The user of a micropipette feels a step in force when the plunger meets this sprung washer. Heights are measured down from the fixed shoulder that it rests against.

- Shoulder: 9.6 mm inside diameter, reached through a cone that closes from 12 to 11.26 mm over the last 1.2 mm.
- Blow-out spring: 7.8 mm inside, 9.2 mm outside, seated 11 mm down. It presses the washer up with 6 N at rest.
- The plunger's flange, 8 mm across, lands on top and drives the washer down 2.5 mm, until it meets a fixed rim 3.5 mm down with a 9.7 mm bore.
- A slender return spring, 5.5 mm outside, works through the middle. It mustn't buckle or touch the other spring.
- A clumsy push puts 30 N through flange and rim.
- It is autoclaved at 121 °C.
- Quantity: 20,000 a year.

Two springs work one inside the other here, so the washer has a skirt that keeps them apart. It is injection moulded in PVDF, which is slippery against the coils and stands the steam.

The flange is 1 mm thick, because the rim lies 3.5 mm down and the travel is 2.5 mm. At 11.1 mm across it has 0.08 mm a side where the cone ends, so it centres itself on every return. Its mouth is 6.6 mm, which leaves a landing 0.7 mm wide for the plunger's flange. With 30 N there and the middle of the rim's contact 1.4 mm outside the skirt, bending is 30 × 1.4 / (24 × 1² / 6), about 10 MPa.

The skirt hangs 6.8 mm and stops 0.7 mm above the spring's seat at full travel. Outside, 7.6 mm centres the blow-out spring. Inside, about 6 mm guides the return spring. Both ends of the bore flare so that no coil catches, and the mould's halves meet at its narrowest point.

The part in CadQuery (millimetres):

```python
"""First-stop washer. Its skirt keeps the two springs apart, and guides the return spring in a smooth bore with flared ends.

z points up from the flange's underside; at rest the fixed shoulder lies at z = 1.
"""

import cadquery as cq

WASHER_R, WASHER_T, SKIRT_R, SKIRT_L, SKIRT_BORE, SKIRT_FLARE = 5.55, 1, 3.82, 6.8, 3, 0.6

washer = (
    cq.Workplane("XZ")
    .polyline([
        (SKIRT_BORE + 0.3, WASHER_T),
        (WASHER_R, WASHER_T),
        (WASHER_R, 0),
        (SKIRT_R, 0),
        (SKIRT_R - 0.07, -SKIRT_L),
        (SKIRT_BORE + 0.15, -SKIRT_L),
        (SKIRT_BORE - 0.07, SKIRT_FLARE - SKIRT_L),
        (SKIRT_BORE, 0),
    ])
    .close()
    .revolve(360, (0, 0, 0), (0, 1, 0))
)

result = washer
```
